Needed: the upright pivot on which the front caster of a 3.6 kg floor robot swivels. 500,000 a year.

Heights are from the underside of the chassis boss, where the caster fork bears.

1. The boss is plastic, 16 mm high, with a 4.15 mm bore. The stem turns in it.
2. The nylon fork has a 3.42 mm hole from 0 down to -9 mm. Stem and fork must turn as one and never part when the robot is lifted.
3. The fork comes from below, the stem from above.
4. A circuit board lies at +20 mm, and the roller turns below -12 mm.
5. The fork takes the upward load of 16 N, 6.5 mm off the axis. When the roller strikes a sill, up to 27 N pushes it back, 21 mm below the boss.
6. The swivel must stay free in dust and damp.

A headed steel pin does all of this in one piece: the head hangs on the boss, the shank turns in it, and the tip grips the fork. Cold heading suits the volume and a shape that only gets thinner away from its head. Nickel keeps rust off the journal.

The journal is 4 mm, which leaves 0.15 mm in the bore. At 16.2 mm under the head it has stepped down to 3.5 mm, so the seat passes through the boss and then presses into the 3.42 mm hole. The extra 0.2 mm is end play, without which the head would clamp the swivel.

The head is 7 mm across and 1.5 mm thick, and stays clear of the board. The shank is 24 mm long and ends 7.8 mm down in the fork.

The sill blow is worst where the 3.5 mm seat enters the fork: 27 × 21 + 16 × 6.5 = 671 N mm over 4.2 mm³ gives 160 MPa, which the cold-worked steel bears.

CAD program (build123d, mm):

```python
"""Caster stem, drawn upside down: the head's underside is at z = 0 and the shank points to +z.
In the robot z = 0 lies 16.2 mm above the underside of the boss."""

import math
from build123d import *

END_PLAY = 0.2
STEP_CONE = 0.6
FORK_TOP = 30
STEM_D = 4
STEM_SEAT_D = 3.5
STEM_TOP = 46
STEM_L = 24


def closed(edges):
    face = Face(Wire(edges))
    return face if face.normal_at().Z > 0 else Face(Wire([e.reversed() for e in reversed(edges)]))


def outline(*corners):
    """A polygon; a corner (x, y, r) is rounded."""
    points, spans, edges = [Vector(*c[:2]) for c in corners], [], []
    for k, (corner, p) in enumerate(zip(corners, points)):
        if len(corner) < 3 or not corner[2]:
            spans.append([p])
            continue
        u, v = (points[k - 1] - p).normalized(), (points[(k + 1) % len(points)] - p).normalized()
        half, r = math.acos(u.dot(v)) / 2, corner[2]
        spans.append([p + u * (r / math.tan(half)), p + (u + v).normalized() * (r / math.sin(half) - r), p + v * (r / math.tan(half))])
    for span, following in zip(spans, spans[1:] + spans[:1]):
        if len(span) == 3:
            edges.append(Edge.make_three_point_arc(*span))
        if (span[-1] - following[0]).length > 1e-6:
            edges.append(Edge.make_line(span[-1], following[0]))
    return closed(edges)


def section(*corners):
    """An outline of (r, z) corners, to revolve about Z."""
    return Plane.XZ * outline(*corners)


AXLE_HEAD = 1.5
STEM_STEPS = [(STEM_D, STEM_TOP + END_PLAY - FORK_TOP), (STEM_SEAT_D, STEM_L)]


def shank(steps):
    """(r, z) along a stepped shank: each step ends in a cone down to the next, the last in a small chamfer."""
    nexts = [d for d, _ in steps[1:]] + [steps[-1][0] - 0.5]
    return [p for (d, z), following in zip(steps, nexts) for p in ((d / 2, z - STEP_CONE), (following / 2, z))]


steps = STEM_STEPS

r = steps[0][0] / 2
with BuildPart() as part:
    revolve(section((0, -AXLE_HEAD), (r + 1.5, -AXLE_HEAD, 0.3), (r + 1.5, 0, 0.2), (r, 0), *shank(steps), (0, steps[-1][1])), Axis.Z)

result = part.part
```
